Please design the last piece of gas line before the reactor. It leads hydrogen with some methane from a filter at the cabinet's wall to the top of the antenna.

Take the mouth of the antenna's coupling as datum. It faces straight up, and its socket is 21 mm deep. The filter's mouth lies 100 mm higher and 263.2 mm to the side. It faces the coupling's axis horizontally, and its socket is 15 mm deep. Both are compression fittings for 6.35 mm tube.

The line is pumped below 1 Pa before each run and then carries gas at 1 to 25 kPa, with room air outside. Whatever leaks in or comes off the walls ends up in the diamond. The piece comes off whenever the antenna is lifted out; the coupling slides down to free it. Quantity: 100 a year.

Purity decides most here, so there should be no joint between the two fittings. One length of tube with a single right-angle bend does it. Its legs measure 121 and 278.2 mm to the corner, which fills both sockets.

The material is 316L tube, electropolished, because a smooth bore holds less moisture and dust, and hydrogen and methane don't attack it. The tube is 6.35 mm outside, as the fittings ask, and 4.55 mm inside. Air pressure hardly loads the 0.9 mm wall: 0.1 × 6.35 / (2 × 0.9) = 0.35 N/mm². The wall is there for the ferrules, which need something firm to bite on, and for the bend.

The bend's radius is 18 mm, 2.8 times the diameter, so the bore stays open. It leaves 82 mm of straight tube above the coupling and far more before the filter. Both ferrules therefore sit on round tube.

CAD program (OpenSCAD, mm):

```openscad
// Gas tube. Its origin is the tube's lower end, in the coupling's socket, 21 below the coupling's mouth.

$fn = 96;

AXIS_X = 322;
AXIS_Y = -400;
GAS_D = 6.35;
GAS_Z = 1883;
GAS_START = 1762;
GAS_X = 309;
GAS_BEND = 18;
FILTER_Y = -137;
FILTER_SOCKET = 15;
GAS_BORE = 4.55;
GAS_RUN = norm([AXIS_X - GAS_X, AXIS_Y]);

rise = GAS_Z - GAS_START;
reach = GAS_RUN + FILTER_Y + FILTER_SOCKET;
eps = 0.01;

// A round bar along the tube's way, longer by extra at both ends
module gas_tube_way(d, extra = 0) {
    // Up from the start
    translate([0, 0, -extra])
        cylinder(d = d, h = rise - GAS_BEND + extra + eps);

    // Bend
    translate([0, GAS_BEND, rise - GAS_BEND])
        rotate([90, 0, -90])
            rotate_extrude(angle = 90)
                translate([GAS_BEND, 0])
                    circle(d = d);

    // Along to the filter socket
    translate([0, GAS_BEND - eps, rise])
        rotate([-90, 0, 0])
            cylinder(d = d, h = reach - GAS_BEND + eps + extra);
}

difference() {
    gas_tube_way(GAS_D);
    gas_tube_way(GAS_BORE, extra = 1);
}
```
